A plug-in angle gauge stands on top of a pulley bracket during calibration. Its sensor sits in the foot and its socket in the head; this part is the body between them. Eighty a year.

Heights are from the shoulder of the foot's neck.

- Foot: an M8 x 1 stud stands 9 mm above the shoulder, threaded over its upper 7 mm. The neck is 12 mm across. A sensor lead, 2.5 mm thick, comes up through the stud.
- Head: glued on, seating at height 66. Its lower end will be made to suit your bore.
- On some gauges a marker collar with a 26.1 mm bore slides over the body, and is held anywhere along it by one M2.5 set screw.
- It is only handled: plugged in, turned and pulled out. Dry room.

The collar sets the outside at 26 mm, and the shoulder and head set the length at 66 mm. It is turned from 6061 bar, which is light at the top of a thin neck and needs no coating.

The lower 9 mm stay solid and are threaded M8 x 1, as long as the stud, so the lead comes out level with the floor and meets no step. Seven turns engage, plenty for a part that is only handled.

Above that the bore is 21 mm. It leaves a 2.5 mm wall, which a set screw can press on without denting it through, and ample room for the lead's slack when the head is fitted. The bore's mouth has a 0.5 mm chamfer to lead the head in with its glue. The lower outside edge is chamfered as well.

The part in build123d (millimetres):

```python
"""Stack tube. The shoulder of the foot's neck is at z = 190."""

from build123d import *

LEAD_IN = 0.5
TUBE_D = 26
TUBE_Z = 190
HEAD_Z = 256
TUBE_BORE = 21
TUBE_FLOOR = 199
STACK_TUBE_OUT = [(TUBE_D - 1, TUBE_Z), (TUBE_D, TUBE_Z + LEAD_IN), (TUBE_D, HEAD_Z)]
STACK_TUBE_IN = [(8, TUBE_Z), (8, TUBE_FLOOR), (TUBE_BORE, TUBE_FLOOR), (TUBE_BORE, HEAD_Z - LEAD_IN), (TUBE_BORE + 1, HEAD_Z)]


def half_section(outside, bore=0):
    """The sketch of a turned piece; bore is a diameter or an outline."""
    inside = bore if isinstance(bore, list) else [(bore, outside[0][1]), (bore, outside[-1][1])]
    with BuildSketch(Plane.XZ) as sketch:
        Polygon(*[(d / 2, z) for d, z in outside + inside[::-1]], align=None)
    return sketch.sketch


with BuildPart() as tube:
    revolve(half_section(STACK_TUBE_OUT, STACK_TUBE_IN), Axis.Z)

result = tube.part
```
